Each 600 V coil starts at the bottom of its innermost layer, but its terminal is high up at the front. Design the 25 A conductor between them. A fault puts 1.6 kA through it for 0.1 s. Little coil heat may reach the terminal.

Datum: the leg's axis at mid-height, in mm forward and up. The coil's inner insulation has its front at 108.5. The first turn starts at height -106, and the winding, wound over your conductor, leaves it 2 of depth. The coil ends at 114. Above is a clamp flange, underside at 199.

The terminal board's front is at 193 and its top edge at 178. At 164 up, on the centreline, an M6 bolt holds the supply's lug: seat 18 long, cable from the right, its turn-stop rib hooking over the left edge 9.5 from the bolt. An M6 bolt 24 lower takes a 25 A jumper. An insulator's M10 bolt is 40 right of the jumper's. Bolts go in from the front; the board has a 14 hole behind each M6. 900 a year.

The lead must be thin under the winding, poor at carrying heat, and firm at the terminal. It is copper sheet 2 thick, laser cut and folded to a hook, with its flag tinned.

The strip is 9 wide, so 25/18 = 1.4 A/mm². A wider one would bring more heat to the lug. The fault's 90 A/mm² warms it by about 6 K in 0.1 s.

It rises from -106, under the winding, to a forward run at 183 to 185. That is 14 below the clamp and 5 above the board. Then it folds down over the board's front.

The flag is 18 wide, so the jumper's current makes 25/36 = 0.7 A/mm² clear of its holes. The lug's rib hooks over its left edge with 0.5 play. Two 8.7 holes take clinched M6 nuts, so both bolts tighten from the front. An ear to the right, with an 11 hole, is bolted to the insulator. The flag's lowest edge is at 125, 11 above the coil, so it is out of the way while the coil is wound.

The model, in CadQuery:

```python
"""Primary lead. Rises under the winding from the first turn to a forward run below the clamp flange, and comes down to a flag for lug and jumper.

The flag ends above the coil, out of the way while that is wound; the lug's rib hooks over its edge."""

import cadquery as cq

SHEET = 2
CASE_H = 450
FOOT_H = 80
MID_Z = FOOT_H + CASE_H / 2
STACK = 150
WINDOW_H = 240
ANGLE_TOE = 50
LINER_T = 1
SPACER_T = 10
HEEL_X = STACK / 2 + LINER_T  # of a yoke clamp, from the core's middle
CORE_X = SHEET + SPACER_T + ANGLE_TOE + HEEL_X
PAD_T, END_MARGIN = 6, 8
TUBE_H = WINDOW_H - 2 * PAD_T
WINDING_H = TUBE_H - 2 * END_MARGIN
WEDGE_T = 2
FORMER_T = 2
SECONDARY_T = 19.5
BARRIER_T = 1.5
SHIELD_T = 0.5
BAR_T = 3
LEAD_W, LEAD_T = 9, 2  # primary leads; slim, so that they bring little heat to their lugs
LEAD_PAD_T = 1
TAIL_T = 0.5
SECONDARY_AT = WEDGE_T + FORMER_T
INNER_BARRIER_AT = SECONDARY_AT + SECONDARY_T
SHIELD_AT = INNER_BARRIER_AT + BARRIER_T
OUTER_BARRIER_AT = SHIELD_AT + SHIELD_T
PRIMARY_AT = OUTER_BARRIER_AT + BARRIER_T
SHIELD_BULGE = 2 * BAR_T
PRIMARY_BULGE = SHIELD_BULGE + TAIL_T + LEAD_T + LEAD_PAD_T
PRIMARY_BORE_X = STACK / 2 + PRIMARY_AT + PRIMARY_BULGE
BOARD_X = 325
BOARD_T = 6
BOARD_FRONT_X = BOARD_X + BOARD_T
PRIMARY_LEAD_Z = 488
EAR_ASIDE, EAR_EDGE = 40, 15  # each terminal is bolted down by an ear beside its lug
JUMPER_BELOW, FLAG_EDGE, FLAG_R = 24, 10, 3
SMALL_LUG = dict(awg="14 to 2", width=16, tang=18, tang_t=4, barrel=16, height=21, bore=8.4, bore_z=9, rib=1.5, bolt=6, screw=8, screw_l=16)
PRIMARY_LUG_Z = 469
CLEARANCE = {6: 6.6, 8: 9, 10: 11}
CLINCH = {6: dict(hole=8.7, shank=0.9, d=11, height=4), 8: dict(hole=10.5, shank=1.4, d=12.7, height=5.5)}

x, z = PRIMARY_BORE_X - LEAD_PAD_T - LEAD_T / 2, PRIMARY_LEAD_Z + LEAD_T / 2 - MID_Z
flag, half, end = BOARD_FRONT_X + LEAD_T / 2 - CORE_X, SMALL_LUG["tang"] / 2, EAR_ASIDE + EAR_EDGE
lug, ear = PRIMARY_LUG_Z - MID_Z, PRIMARY_LUG_Z - JUMPER_BELOW - MID_Z
back = cq.Workplane("YZ").workplane(offset=flag - LEAD_T / 2)

# the strip, bent at radius LEAD_T
t = LEAD_T / 2
inner, outer = LEAD_T, 2 * LEAD_T
strip = (
    cq.Workplane("XZ")
    .workplane(offset=-LEAD_W / 2)
    .moveTo(x - t, -WINDING_H / 2)
    .lineTo(x - t, z + t - outer)
    .tangentArcPoint((outer, outer))
    .lineTo(flag + t - outer, z + t)
    .tangentArcPoint((outer, -outer))
    .lineTo(flag + t, lug)
    .lineTo(flag - t, lug)
    .lineTo(flag - t, z - t - inner)
    .tangentArcPoint((-inner, inner))
    .lineTo(x + t + inner, z - t)
    .tangentArcPoint((-inner, -inner))
    .lineTo(x + t, -WINDING_H / 2)
    .close()
    .extrude(LEAD_W)
)

# the flag, with its ear
plate = (
    back.polyline([
        (-half, ear - EAR_EDGE),
        (end, ear - EAR_EDGE),
        (end, ear + EAR_EDGE),
        (half, ear + EAR_EDGE),
        (half, lug + FLAG_EDGE),
        (-half, lug + FLAG_EDGE),
    ])
    .close()
    .extrude(LEAD_T)
    .edges("|X").fillet(FLAG_R)
)

lead = (
    strip.union(plate)
    .cut(back.pushPoints([(EAR_ASIDE, ear)]).circle(CLEARANCE[10] / 2).extrude(LEAD_T))
    .cut(back.pushPoints([(0, lug), (0, ear)]).circle(CLINCH[6]["hole"] / 2).extrude(LEAD_T))
)

result = lead
```
